Design the rod that joins a servo's crank to the swinging head of a table tennis launcher.

With the head straight, take the pivot on the head as the datum: the pivot on the crank lies 151 mm behind it and 2 mm to the side. Both pivots are upright journals of 4.94 mm, one brass and one stainless steel, each with a 7.5 mm shoulder below and a washer of 7 mm above. There are 6.4 mm between shoulder and washer.

The head swings 22° each way, up to twice a second in hard drills, and lost motion shows as scatter on the table. If the servo stalls against the end stops, the rod is pulled with 151 N at one end and pushed with 122 N at the other. Nobody will oil it. 300 a year.

Unoiled journals and little play point to acetal, which is its own bearing, so the rod needs no bushes. It is laser-cut from 6 mm sheet, which leaves 0.4 mm between shoulder and washer. Both eyes are then drilled and reamed to 5 mm in a jig, because their fit and distance decide the aim.

The eyes are 151.0 mm apart in a straight bar 10 mm wide with round ends.

The push decides the section. Across its 6 mm thickness the bar has 10 x 6³/12 = 180 mm⁴, and with a modulus of 2,800 MPa it buckles at about 218 N, 1.8 times the 122 N. The pull is milder: 151 N over the 30 mm² left beside an eye is 5 MPa, and the pressure on the journal is about the same.

The model, in CadQuery:

```python
"""Link."""

import math
import cadquery as cq

PAN_X = 202
ARM, CRANK_R = (-8, -24), 12  # from the pan axis to its link pin; the servo's arm is half as long
SERVO_XY = (345, -14)
DRIVE_PIN_XY, CRANK_PIN_XY = (PAN_X + ARM[0], ARM[1]), (SERVO_XY[0], SERVO_XY[1] - CRANK_R)
LINK_L = math.dist(DRIVE_PIN_XY, CRANK_PIN_XY)
LINK_W = 10
LINK_T = 6
JOURNAL_D = 5

link = (
    cq.Workplane("XY")
    .center(LINK_L / 2, 0)
    .slot2D(LINK_L + LINK_W, LINK_W)
    .extrude(LINK_T)
    .cut(
        cq.Workplane("XY")
        .pushPoints([(0, 0), (LINK_L, 0)])
        .circle(JOURNAL_D / 2)
        .extrude(LINK_T)
    )
)

result = link
```
